- One of two contacts on the back of a robot, through which a dock charges it at 58.4 V and 7.5 A.
- Datum: the middle of a raised nylon pad, 48 x 20 mm, on which the part lies.
- Through the pad come two brass bushes, 8 mm across with a 4.5 mm bore, at ±13 mm along its length. Their ends lie against the part, and one of them carries the current on. M4 screws pass through them to nuts behind.
- The dock's sprung contact is 8 mm across and meets the middle, with an error of ±15 mm along and ±3 mm across. It may slide sideways as the robot settles.
- Rain, dust, and several dockings a day.
- 300 a year.

The contact's reach sets the face: 4 + 15 = 19 mm each way along, and 4 + 3 = 7 mm across. A 44 x 16 mm strip covers both and stays 2 mm inside the pad's edge all round.

Copper bar, 4 mm thick, is sawn to length. At a screw hole, with its countersink, about 41 mm² is left, so 7.5 A is nothing. The thickness is for the screws. Their countersinks are 9 mm wide and 2.25 mm deep, which leaves 1.75 mm of straight hole beneath. The heads finish flush, so a contact that lands off centre slides over them without catching.

Bare copper would tarnish in the rain and raise the contact resistance, so the strip is nickel plated after drilling and tumbling. The underside is plain and flat, to seat on both bushes.

The model, in build123d:

```python
"""Charge strip."""

import math
from build123d import *

STRIP = (44, 16, 4)
STRIP_PITCH = 26
CLEAR = {3: 3.4, 4: 4.5, 5: 5.5, 6: 6.6, 8: 9}
HEADS = {"ISO4762": {3: (5.5, 3), 4: (7, 4), 5: (8.5, 5), 6: (10, 6), 8: (13, 8), 10: (16, 10)}, "ISO7380": {3: (5.7, 1.65), 4: (7.6, 2.2), 5: (9.5, 2.75), 6: (10.5, 3.3)},
         "TAPPING": {2.9: (5.5, 2.4), 3.5: (6.6, 2.9)}, "ISO10642": {4: (9, 2.48)}}
SIDES = (1, -1)  # the two ways from a pattern's middle


def sin(a):
    return math.sin(math.radians(a))


def tan(a):
    return math.tan(math.radians(a))


def grid(pitch, at=(0, 0)):
    """The corners of a rectangular pattern; two points if one pitch is 0."""
    return sorted({(at[0] + i * pitch[0] / 2, at[1] + j * pitch[1] / 2) for i in SIDES for j in SIDES})


def outline(points):
    """A flat face from corners (x, y) or (x, y, radius)."""
    corners, runs = [Vector(*p[:2]) for p in points], []
    for k, p in enumerate(corners):
        radius = points[k][2] if len(points[k]) > 2 else 0
        back, on = (corners[k - 1] - p).normalized(), (corners[(k + 1) % len(corners)] - p).normalized()
        half = back.get_angle(on) / 2
        runs.append([p + back * (radius / tan(half)), p + (back + on).normalized() * (radius / sin(half) - radius), p + on * (radius / tan(half))] if radius else [p])
    edges = []
    for run, following in zip(runs, runs[1:] + runs[:1]):
        edges += [Edge.make_three_point_arc(*run)] if len(run) > 1 else []
        edges += [Edge.make_line(run[-1], following[0])] if (run[-1] - following[0]).length > 1e-6 else []
    face = Face(Wire(edges))
    return face if face.normal_at().Z > 0 else -face


def slab(size, z0, z1, at=(0, 0), mode=Mode.ADD, on=Location()):
    """Adds a block of size (x, y) or (x, y, corner radius), from z0 to z1."""
    corners = [(at[0] + i * size[0] / 2, at[1] + j * size[1] / 2, *size[2:]) for i, j in ((-1, -1), (1, -1), (1, 1), (-1, 1))]
    extrude(on * Pos(0, 0, z0) * outline(corners), z1 - z0, mode=mode)


with BuildPart() as strip:
    slab(STRIP[:2], 0, STRIP[2])
    with Locations(*[(x, y, STRIP[2]) for x, y in grid((STRIP_PITCH, 0))]):
        CounterSinkHole(CLEAR[4] / 2, HEADS["ISO10642"][4][0] / 2, counter_sink_angle=90)

result = strip.part
```
